Three of these cut the grass under a robotic mower, each swinging freely on its own pivot on a disc that turns either way at 3,000 rpm; that makes 90,000 a year, plus spares. The pivot, which is the datum, lies 59.5 mm from the disc's axis and is a screw shoulder 4.9 mm across and 1 mm long, between a flat disc face and a 9 mm screw head. The cut must be 170 mm wide, a guard wall stands 91 mm from the disc's axis, and the blade has to fold back under the disc when it meets a stone.

A swinging blade is held out only by its own speed, so it can be small and thin. At 2.6 g, with its centre of mass 68 mm from the disc's axis, it pulls with 0.0026 × 0.068 × 314² = 17 N. That keeps it straight in grass and lets it give way to a stone.

It reaches 25 mm past the pivot and is 18 mm wide, so its corners run on the 170 mm circle, 6 mm inside the guard. The hole of 5.2 mm on the 4.9 mm shoulder and a thickness of 0.6 mm under the 1 mm gap leave it free to turn.

Both long edges are ground at 25 degrees, so it cuts in either direction and lasts twice as long. The tail's corners are cut off.

Stainless 420 hardens and resists wet grass. The flat shape is pierced and blanked from strip, then hardened, then ground.

The model, in CadQuery:

```python
"""Blade."""

import math
import cadquery as cq

BLADE_L, BLADE_W, BLADE_T, BLADE_TAIL, BLADE_HOLE, BLADE_BEVEL = 35, 18, 0.6, 10, 5.2, 25

half, run = BLADE_W / 2, 1 / math.tan(math.radians(BLADE_BEVEL))
tip = BLADE_L - BLADE_TAIL

blade = (
    cq.Workplane("XY")
    .polyline([
        (tip, half),
        (5 - BLADE_TAIL, half),
        (-BLADE_TAIL, half - 4),
        (-BLADE_TAIL, 4 - half),
        (5 - BLADE_TAIL, -half),
        (tip, -half),
    ])
    .close()
    .extrude(BLADE_T)
    .edges("|Z and (<X or >X)")
    .fillet(0.5)
    .faces(">Z")
    .workplane(origin=(0, 0, 0))
    .hole(BLADE_HOLE)
)

# both long edges are ground
ground = (
    cq.Workplane("YZ")
    .polyline([(half, 0), (half - run, 1), (run - half, 1), (-half, 0)])
    .close()
    .extrude(BLADE_L, both=True)
)

result = blade.intersect(ground)
```
